In a robot's forearm two ball nuts turn on one vertical shaft, and your part holds the upper one above the lower. Datum: the shaft axis and the floor of the chassis recess, x forward, motors to the rear.

The recess is 100 mm across and 9 mm deep, with 4.5 mm holes from below on 45.5 mm radius at ±35° and ±105°. The upper nut's bearing is 56 mm across. Its flange is 72 mm across, has six 4.5 mm holes on 64 mm, and must have its upper face 59 mm above the floor; the nut is fitted from below.

Between the nuts run two pulleys with belts, up to 70.4 mm across. The belts leave rearward and are still 60 mm wide 24 mm behind the axis. The lower nut's seat is 74 mm across.

A cover leaves 52 mm radius. The nut pushes up or down with up to 400 N. 40 a year.

Both nuts must share one axis, so the housing is a cup turned upside down, with its outside and the bearing's bore turned true to each other. The outside, 99.96 mm, centres in the chassis recess, and the 56 mm bore in the roof centres the nut.

The inside is 82 mm across, which clears the lower seat by 4 mm and the belts by nearly 6 mm. That leaves a 9 mm wall, thick enough for M4 threads from below with 2.5 mm of metal on either side. The roof is 6 mm thick and tapped for the nut's six screws, which come up through its flange.

The belts need a way out. A flat cut 24 mm behind the axis opens the wall by 66 mm, 3 mm more than the belts on each side. It stops at the roof, so the ring that holds the nut stays whole, and more than half the wall still carries the 400 N.

6061-T6 keeps the moving forearm light. It is left bare.

CAD program (build123d, mm):

```python
"""Nut housing."""

from collections import namedtuple
from math import cos, radians, sin
from build123d import *

PITCH = {3: 0.5, 4: 0.7, 5: 0.8, 6: 1, 8: 1.25, 10: 1.5, 12: 1.75}
CLEARANCE = {3: 3.4, 4: 4.5, 5: 5.5, 6: 6.6, 8: 9}
COUNTERBORE = {3: 6, 4: 8, 5: 10, 6: 11, 8: 15}
SUNK_HEAD = 2.24  # ISO 10642 head, in diameters
LEAD_IN = 0.5
UP, DOWN, CENTRE = (0, 0, 1), (0, 0, -1), [(0, 0)]
Holes = namedtuple("Holes", "kind d at way depth through head", defaults=(True, 0))


def polar(r, angle):
    return r * cos(radians(angle)), r * sin(radians(angle))


def circle_of(pcd, count, start=0, x=0):
    return [(x + u, v) for u, v in (polar(pcd / 2, start + 360 * k / count) for k in range(count))]


def level(points, z):
    return [(x, y, z) for x, y in points]


Nut = namedtuple("Nut", "ring flange pcd core tail length ring_l stand")
SPLINE_NUT, SCREW_NUT = Nut(56, 72, 64, 43.5, 35, 63, 42, 12), Nut(56, 72, 64, 43.5, 35, 48, 21, 11)
NUT_BOLTS = circle_of(SPLINE_NUT.pcd, 6, 30)
HOUSING_D, HOUSING_BORE, HOUSING_H, HOUSING_ROOF, HOUSING_MOUTH = 100, 82, 65, 6, -24
HOUSING_BOLTS = [polar(45.5, a) for a in (-105, -35, 35, 105)]
HOUSING_HOLES = [Holes("tap", 4, level(HOUSING_BOLTS, 0), UP, 12, False), Holes("tap", 4, level(NUT_BOLTS, HOUSING_H), DOWN, HOUSING_ROOF)]
FIT = 0.04  # play of a spigot, taken off the shaft
Turned = namedtuple("Turned", "outside inside edge", defaults=(LEAD_IN,))
HOUSING = Turned([(HOUSING_D - FIT, 0, HOUSING_H)], [(HOUSING_BORE, 0, HOUSING_H - HOUSING_ROOF), (SCREW_NUT.ring, HOUSING_H - HOUSING_ROOF, HOUSING_H)])


def prism(sketch, z0, z1, mode=Mode.ADD):
    extrude(sketch.moved(Pos(0, 0, z0)), amount=z1 - z0, dir=UP, mode=mode)


def rectangles(size, at=CENTRE, r=0):
    with BuildSketch(mode=Mode.PRIVATE) as plan:
        with Locations(*at):
            RectangleRounded(*size, r) if r else Rectangle(*size)
    return plan.sketch


def window(size, z0, z1, at=CENTRE, r=0):
    prism(rectangles(size, at, r), z0, z1, Mode.SUBTRACT)


def outline(points, plane=Plane.XY):
    """A polygon; a third number rounds that corner."""
    with BuildSketch(plane, mode=Mode.PRIVATE) as plan:
        with BuildLine():
            Polyline(*[p[:2] for p in points], close=True)
        make_face()
        for x, y, r in (p for p in points if len(p) > 2 and p[2]):
            fillet(plan.vertices().sort_by_distance((x, y, 0))[0], r)
    return plan.sketch


def drill(table):
    """Cuts a table of holes. Threads are plain, at the major diameter; under a blind one the tap drill runs on three pitches."""
    standing = (Align.CENTER, Align.CENTER, Align.MIN)
    for h in table:
        with Locations(*[Plane(origin=p, z_dir=h.way) for p in h.at]):
            Cylinder((CLEARANCE[h.d] if h.kind in ("cap", "sunk") else h.d) / 2, h.depth, align=standing, mode=Mode.SUBTRACT)
            if h.kind == "tap" and not h.through:
                Cylinder((h.d - PITCH[h.d]) / 2, h.depth + 3 * PITCH[h.d], align=standing, mode=Mode.SUBTRACT)
            if h.kind == "ream" and not h.through:
                Cylinder(round(h.d - 0.2, 1) / 2, h.depth + 1, align=standing, mode=Mode.SUBTRACT)
            if h.kind == "cap":
                Cylinder(COUNTERBORE[h.d] / 2, h.head, align=standing, mode=Mode.SUBTRACT)
            if h.kind == "sunk":
                Cone(SUNK_HEAD * h.d / 2, h.d / 2, (SUNK_HEAD - 1) * h.d / 2, align=standing, mode=Mode.SUBTRACT)


def contour(steps, edge, way=1):
    """(radius, z) along turned steps, each standing corner chamfered; way is -1 in a bore."""
    points = []
    for k, (d, z0, z1) in enumerate(steps):
        proud = [not 0 <= j < len(steps) or way * (d - steps[j][0]) > 2 * edge for j in (k - 1, k + 1)]
        points += [(d / 2 - way * edge, z0), (d / 2, z0 + edge)] if proud[0] and edge else [(d / 2, z0)]
        points += [(d / 2, z1 - edge), (d / 2 - way * edge, z1)] if proud[1] and edge else [(d / 2, z1)]
    return points


def half_section(piece):
    outside, inside = contour(piece.outside, piece.edge), contour(piece.inside, piece.edge, -1)
    bottom, top = outside[0][1], outside[-1][1]
    if not inside:
        inside = [(0, bottom), (0, top)]
    elif inside[-1][1] < top:
        d, _, floor = piece.inside[-1]
        inside = inside[:-2] + [(d / 2, floor), (0, floor), (0, top)]
    return outline(outside + inside[::-1], Plane.XZ)


with BuildPart() as housing:
    revolve(half_section(HOUSING), Axis.Z)
    window((HOUSING_D, HOUSING_D), 0, HOUSING_H - HOUSING_ROOF, [(HOUSING_MOUTH - HOUSING_D / 2, 0)])  # open toward the motors
    drill(HOUSING_HOLES)

result = housing.part
```
